The flat motor of a prosthetic hand needs a housing that holds its stator and the rotor's lower bearing on one centre, because the air gap is only 0.3 mm. From the hand frame's mounting face, which has a 50 mm bore and three M2 threads on a 28 mm radius, the 43 x 8 mm stator reaches 7.6 mm down, a 7 x 2.5 mm bearing sits at 4.8 to 7.3 mm, a brake coil (19 mm outside, 9.4 mm bore, two M2 screws at 7.3 mm radius) stands on a floor at 8 mm, a 5.4 mm magnet holder passes the centre, and a circuit board with four M1.6 screws lies at 10.6 mm. Gear parts begin 1 mm above the face, the stator's leads leave at the side and the brake's through the floor at 7.3 mm radius, the torque is about 0.1 Nm, and 250 a year are made.

Concentricity comes first. A 0.9 mm spigot in the frame's bore, the stator's 43.03 mm bore and the 7.02 mm bearing seat are all cut from the open side in one set-up, so no re-clamping error enters the 0.3 mm gap.

The torque is small, so the walls can be thin: about 1 mm round the stator and 1.2 mm for floor and flange. Aluminium also carries the windings' heat away. The bearing seat stands inside the brake coil's bore as a hollow boss with a 1.1 mm wall, which uses height that the brake needs anyway.

M1.6 threads in a 1.2 mm floor would be too short. Four bosses, 1.4 mm high, lengthen them to 2.6 mm and set the board's height.

The stator is bonded in with its leads already on. A 4.6 mm slot, open through the rim, lets them slide down with it. Three ears take the frame's screws.

The model, in CadQuery:

```python
"""Motor can, on the motor's axis with its open side up. The frame's mounting face is at z = -6. The board's screws are given from the hand's origin, where DRIVE is the motor's axis."""

import math
import cadquery as cq

RUN = 0.03
SIDE_PLAY = 0.05
LEAD_IN = 0.3
CLEAR = {1.6: 1.8, 2: 2.2, 2.5: 2.7, 3: 3.4}
SUNK_HEAD = {2: 4.48, 2.5: 5.6, 3: 6.72}  # ISO 10642
DRIVE = (42, -7)
FRAME_Z = (-6, 8.5)
FRAME_R = 27
LOBE_R = 28
LOBE = 3
CAN_EARS = (90, 210, 330)
STATOR, STATOR_Z, CAN_WALL, CAN_FLOOR, CAN_FLANGE = (43, 27), (-13.6, -5.6), 1, (-15.2, -14), 1.2
ROTOR_BEARING = (4, 7, 2.5)
ROTOR_BEARINGS = (-13.3, 3.5)
CARRIER = (5.4, 2.2)
BRAKE = (19, 9.4, 5.5)
BRAKE_SCREW_R = 7.3
SPLINE = 50
SPLINE_Z = (-5, -0.5)
BOARD_Z = -16.6
BOARD_SCREWS = [(48.3, 11.7), (55.3, -2.2)]
PANEL_SCREWS = [(61.5, 21, 5), (36, 23, 5), (61, -8.5, 8), (39, -18, 8)]  # x, y, length


def polar(r, angle, centre=(0, 0)):
    x, y = centre
    return x + r * math.cos(math.radians(angle)), y + r * math.sin(math.radians(angle))


CAN_BOSSES = [(x - DRIVE[0], y - DRIVE[1]) for x, y, *_ in (*PANEL_SCREWS[2:], *BOARD_SCREWS)]
BRAKE_SCREWS = [polar(BRAKE_SCREW_R, angle) for angle in (130, 310)]
LEAD_SLOT = 4.6
BRAKE_LEAD = polar(7.3, 190)
CAN_R, ROTOR_SEAT_R = STATOR[0] / 2 + CAN_WALL, (ROTOR_BEARING[1] + 0.02) / 2
CAN_LINE = [(CARRIER[0] / 2 + 0.3, CAN_FLOOR[0]), (CAN_R, CAN_FLOOR[0]), (CAN_R, FRAME_Z[0] - CAN_FLANGE), (FRAME_R - 0.8, FRAME_Z[0] - CAN_FLANGE), (FRAME_R - 0.8, FRAME_Z[0]),
            ((SPLINE - RUN) / 2, FRAME_Z[0]), ((SPLINE - RUN) / 2, SPLINE_Z[0] - 0.4), ((SPLINE - RUN) / 2 - LEAD_IN, SPLINE_Z[0] - 0.1),
            ((STATOR[0] + RUN) / 2 + LEAD_IN, SPLINE_Z[0] - 0.1), ((STATOR[0] + RUN) / 2, SPLINE_Z[0] - 0.4), ((STATOR[0] + RUN) / 2, STATOR_Z[0]),
            (STATOR[0] / 2 - 0.8, STATOR_Z[0]), (STATOR[0] / 2 - 0.8, CAN_FLOOR[1]), (BRAKE[1] / 2 - SIDE_PLAY, CAN_FLOOR[1]),
            (BRAKE[1] / 2 - SIDE_PLAY, ROTOR_BEARINGS[0] + ROTOR_BEARING[2]), (ROTOR_SEAT_R, ROTOR_BEARINGS[0] + ROTOR_BEARING[2]),
            (ROTOR_SEAT_R, ROTOR_BEARINGS[0]), (CARRIER[0] / 2 + 0.3, ROTOR_BEARINGS[0])]

piece = cq.Workplane("XZ").polyline(CAN_LINE).close().revolve(360, (0, 0, 0), (0, 1, 0))

# an ear on +x, its sides tangent to its round end and to a circle of radius 19
ear_r = LOBE - 0.3
side = math.degrees(math.acos((19 - ear_r) / LOBE_R))
flange = cq.Workplane("XY", origin=(0, 0, FRAME_Z[0] - CAN_FLANGE))
ear = (
    flange.moveTo(*polar(19, -side))
    .lineTo(*polar(ear_r, -side, (LOBE_R, 0)))
    .threePointArc((LOBE_R + ear_r, 0), polar(ear_r, side, (LOBE_R, 0)))
    .lineTo(*polar(19, side))
    .close()
    .extrude(CAN_FLANGE)
    .cut(flange.circle(CAN_R).extrude(CAN_FLANGE))
)
for angle in CAN_EARS:
    piece = piece.union(ear.rotate((0, 0, 0), (0, 0, 1), angle))

bosses = cq.Workplane("XY", origin=(0, 0, BOARD_Z)).pushPoints(CAN_BOSSES).circle(4.4 / 2).extrude(CAN_FLOOR[0] - BOARD_Z)
piece = piece.union(bosses)

# the stator's leads slide down this slot
slot_start, slot_end = -FRAME_R, 0.5 - STATOR[0] / 2
lead_slot = (
    cq.Workplane("XY", origin=(0, 0, CAN_FLOOR[0]))
    .center((slot_start + slot_end) / 2, 0)
    .slot2D(slot_end - slot_start + LEAD_SLOT, LEAD_SLOT)
    .extrude(-CAN_FLOOR[0])
)
piece = piece.cut(lead_slot)

piece = (
    piece.copyWorkplane(cq.Workplane("XY"))
    .pushPoints([polar(LOBE_R, angle) for angle in CAN_EARS])
    .hole(CLEAR[2])
    .pushPoints(CAN_BOSSES)
    .hole(1.6)
    .pushPoints([BRAKE_LEAD])
    .hole(3.5)
)

# the brake's screws are sunk into the underside, where y is mirrored
underside = cq.Plane(origin=(0, 0, CAN_FLOOR[0]), xDir=(1, 0, 0), normal=(0, 0, -1))
piece = (
    piece.copyWorkplane(cq.Workplane(underside))
    .pushPoints([(x, -y) for x, y in BRAKE_SCREWS])
    .cskHole(CLEAR[2], SUNK_HEAD[2], 90)
)

result = piece
```
